- Turns a potentiometer's shaft with a servo's output gear. Any play here becomes a position error.
- Output gear: a pocket 4.7 x 3.4 mm with 1 mm corner radii, 2.4 mm deep, centred on the axis and open downward. The depth includes a 0.3 mm lead-in at 45 degrees round the mouth.
- Potentiometer shaft: 3 mm diameter with two flats 1.6 mm apart, parallel to the pocket's long side. It enters the pocket by 2.1 mm on the same axis. Its tip has a 0.3 mm chamfer.
- Motion: 95 degrees each way. The only torque is the potentiometer's own friction.
- The gear is lifted off for service and put back.
- Quantity: 30,000 a year.

Both neighbours are hard and have tolerances of their own, so the piece between them has to yield. Acetal is springy and slides well, and this small prism moulds easily.

The outside is 4.76 x 3.46 mm, a 0.06 mm press in the pocket. The slot is 3.1 x 1.8 mm and clears the shaft. Four round ribs in it stand 1.52 mm apart across the 1.6 mm flats, which is 0.04 mm of squeeze on each side while the insert is loose. The press in the pocket pushes the walls in by up to 0.03 mm a side, so in the gear each side is squeezed by 0.04 to 0.07 mm. The slot is then still at least 3.04 x 1.74 mm and clears the shaft. Ribs crush with little force, where a full-length tight slot would be hard to push on.

At 2.4 mm high it fills the pocket. Both ends have the same outline, so it goes in either way up. A 0.5 mm deep notch at one end keeps the gate's stub below the face.

The part in build123d (millimetres):

```python
"""Drive insert. Couples the potentiometer to the output without play; it goes in either way up"""

from build123d import *

BORE_CHAMFER = 0.2
POT_FLATS = 1.6
POCKET, POCKET_R, INSERT_H, INSERT_PRESS = (4.7, 3.4), 1, 2.4, 0.06
INSERT_SLOT, GRIP_RIB_R, GRIP_RIB_PITCH, INSERT_GRIP = (3.1, 1.8), 0.4, 1.7, 0.08
GATE_NOTCH_W, GATE_NOTCH_H = 1, 0.5  # keeps the gate's stub below the end face

with BuildPart() as insert:
    with BuildSketch():
        RectangleRounded(POCKET[0] + INSERT_PRESS, POCKET[1] + INSERT_PRESS, POCKET_R + INSERT_PRESS / 2)
        RectangleRounded(*INSERT_SLOT, BORE_CHAMFER, mode=Mode.SUBTRACT)
        with GridLocations(GRIP_RIB_PITCH, POT_FLATS - INSERT_GRIP + 2 * GRIP_RIB_R, 2, 2):
            Circle(GRIP_RIB_R)
    extrude(amount=INSERT_H)
    with Locations((0, 0, INSERT_H)):
        Box(POCKET[0], GATE_NOTCH_W, GATE_NOTCH_H, align=(Align.MIN, Align.CENTER, Align.MAX), mode=Mode.SUBTRACT)

result = insert.part
```
